Protects a gas valve on top of an accumulator from knocks and mud. It is taken off by hand for each pressure check.

- Datum: the top face of a round nut, flat over 25 mm, on which the cap comes to rest.
- An M18x1.5 male thread stands up from it to 10.2 mm.
- Above the thread: a neck 16 mm across up to 18.2 mm, then the valve with its own small cap, 11.6 mm across corners, up to 32.7 mm.
- Nothing may press on the valve.
- Hand torque of about 1 N m, often with oily fingers or gloves.
- At most 75 mm high.
- Outdoors, -20 to 80 °C.
- 4,000 a year.

Knocks on an excavator call for steel, and a deep round cap with a thread is lathe work. Free-cutting steel suits the long bore and the knurling, and chrome keeps the rain off.

The cap is 23 mm across, so its rim rests fully on the nut's flat. It is 41.5 mm high and bored 40 deep, which leaves 7.3 mm above the valve's own cap. The bore is 16.5 mm, the tapping size for M18x1.5, so one diameter serves thread and clearance, and it passes the 16 mm neck. The floor is flat and the top only 1.5 mm thick, so a common drill, whose point is 5 mm long, stops with its tip 39 mm deep, and a flat-bottomed drill of the same size finishes the bore.

For grip, three knurled bands are separated by two round grooves. The grooves are only 0.9 mm deep, because the lower one lies over the thread, where 1.6 mm of wall remains. The top edge has a 1.2 mm radius.

The knurl is 0.4 mm deep and its points are 1.5 mm apart, so their sides slope 28° round the cap. With an oily friction of 0.1, or 6°, the hand torque then takes a pinch of 1 N m / (23 mm x tan 34°) = 64 N. Points only 0.1 mm high would slope less than 10°: a glove would slide over them unless it pinched with over 170 N, more than most hands can. The knurl leaves 2.1 mm of wall over the thread, still more than under the groove. It fades out at both ends of each band, as a knurling wheel with bevelled edges leaves it, so no sharp ridge stands beside the grooves or at the rim.

The model, in build123d:

```python
"""Cap."""

from math import sqrt
from build123d import *

STEM_D, STEM_P = 18, 1.5  # M18x1.5
CAP_D, CAP_L, CAP_R, CAP_EDGE = 23, 41.5, 1.2, 0.5
CAP_GROOVES, GROOVE_R, GROOVE_DEPTH = (7, 33.5), 3, 0.9
KNURL_D, KNURL_TEETH, KNURL_ROW, KNURL_DEPTH, KNURL_MARGIN = CAP_D + 0.06, 48, 1.2, 0.4, 0.1
CAP_BORE, CAP_DEPTH, CAP_THREAD_L = STEM_D - STEM_P, 40, 21


def boss(d, z0, z1, mode=Mode.ADD):
    with Locations((0, 0, (z0 + z1) / 2)):
        Cylinder(d / 2, z1 - z0, mode=mode)


def bore(d, z0, z1):
    boss(d, z0, z1, Mode.SUBTRACT)


def rims(piece, *places):
    """The circular edges at these (diameter, z)."""
    return [piece.edges().filter_by(GeomType.CIRCLE).sort_by_distance((d / 2, 0, z))[0] for d, z in places]


def knurl(d, z0, z1):
    """A round band covered with small pyramids, which fade out at both ends."""
    rows = round((z1 - z0) / KNURL_ROW)

    def point(i, j):
        depth = KNURL_DEPTH * ((i + j) % 2) if 0 < j < rows else 0
        return Vector(d / 2 - depth, 0, z0 + (z1 - z0) * j / rows).rotate(Axis.Z, 180 * i / KNURL_TEETH)

    ends = [[point(i, j) for i in range(2 * KNURL_TEETH)] for j in (0, rows)]
    facets = [[point(i, j), point(i + side, j), point(i, row)] for j in range(rows + 1) for i in range(j % 2, 2 * KNURL_TEETH, 2)
              for side in (-1, 1) for row in (j - 1, j + 1) if 0 <= row <= rows]
    return Solid(Shell([Face(Wire.make_polygon(corners)) for corners in ends + facets]))


land = sqrt(GROOVE_R ** 2 - (GROOVE_R - GROOVE_DEPTH) ** 2) + KNURL_MARGIN
limits = [CAP_EDGE + KNURL_MARGIN, *(z + side * land for z in CAP_GROOVES for side in (-1, 1)), CAP_L - CAP_R - KNURL_MARGIN]
bands = list(zip(limits[::2], limits[1::2]))
with BuildPart() as cap:
    boss(CAP_D, 0, CAP_L)
    fillet(rims(cap, (CAP_D, CAP_L)), CAP_R)
    chamfer(rims(cap, (CAP_D, 0)), CAP_EDGE)
    with Locations(*[(0, 0, z) for z in CAP_GROOVES]):
        Torus(CAP_D / 2 - GROOVE_DEPTH + GROOVE_R, GROOVE_R, mode=Mode.SUBTRACT)
    for band in bands:
        bore(CAP_D, *band)
    add([knurl(KNURL_D, *band) for band in bands])
    bore(CAP_BORE, 0, CAP_DEPTH)
    bore(STEM_D, 0, CAP_THREAD_L)

result = cap.part
```
